Two of these in each wire saw, 80 a year, lay coolant on a flat web of parallel wires exactly where it enters the block being cut. Each stands out level from the face of a stainless manifold, over a 22 mm port, and is closed at its far end by a welded disc; from that face the web's middle lies at 204 mm, the web is 300 mm wide, and a casting limits the length to 450 mm, while the wires run 35 mm below the port's axis and the block's flank stands 30 mm beside it. Each gets 50 l/min of 5% emulsion, filtered to 25 µm, at a few tenths of a bar, and the wire pitch changes from job to job.

Since the pitch changes, a row of holes would suit one job and miss wires in the next. One continuous slit wets them all.

The body is 26.9 x 2 mm stainless tube, sawn to 380 mm, which can be welded to manifold and end disc. Its radius of 13.5 mm leaves 16.5 mm to the block.

A 50 mm slitting saw, sunk 3 mm, cuts through the 2 mm wall. It travels 300 mm, centred 204 mm from the manifold, so the slit is at full depth over the whole web. About 14 mm of whole tube remains at the far end for the weld.

The slit is 0.6 mm wide, far above the 25 µm that passes the filter. Coolant leaves at about 50 l/min / 180 mm² = 4.6 m/s. The 22.9 mm bore has over twice the slit's area, which helps to keep the curtain even.

CAD program (FreeCAD, mm):

```python
"""Spray bar. One sawn slit lays an unbroken curtain over the whole web, whatever its pitch.

z = 0 is the manifold's face, and z runs out along the level bar. The slit looks to -y here;
the bar is welded on with it turned 40 degrees from straight down toward the block.
"""

import FreeCAD as App
import Part
from FreeCAD import Vector

SHEET = 2
WALL_FRONT = 1270
ROLLER_Y = 1030
PITCH = 2.5
TURNS = 120
WEB = TURNS * PITCH
SPRAY_D = 26.9
SPRAY_L = 380
MANIFOLD_T = 36
SLIT_W = 0.6
SLIT_SAW = 50
SLIT_DEEP = 3

SLIT_AXIS, SLIT_MIDDLE = SLIT_DEEP - (SPRAY_D + SLIT_SAW) / 2, WALL_FRONT - MANIFOLD_T - ROLLER_Y


def oval(x, y, z, centres, width, depth):
    """A slot along z, centred on (y, z) and extruded from x along +x."""
    r = width / 2
    low, high = z - centres / 2, z + centres / 2
    a, b = Vector(x, y - r, low), Vector(x, y + r, low)
    c, d = Vector(x, y + r, high), Vector(x, y - r, high)
    wire = Part.Wire([
        Part.Arc(a, Vector(x, y, low - r), b).toShape(),
        Part.LineSegment(b, c).toShape(),
        Part.Arc(c, Vector(x, y, high + r), d).toShape(),
        Part.LineSegment(d, a).toShape(),
    ])
    return Part.Face(wire).extrude(Vector(depth, 0, 0))


bar = Part.makeCylinder(SPRAY_D / 2, SPRAY_L)
bar = bar.cut(Part.makeCylinder(SPRAY_D / 2 - SHEET, SPRAY_L))
bar = bar.cut(oval(-SLIT_W / 2, SLIT_AXIS, SLIT_MIDDLE, WEB, SLIT_SAW, SLIT_W))

result = bar
Part.show(result)
```
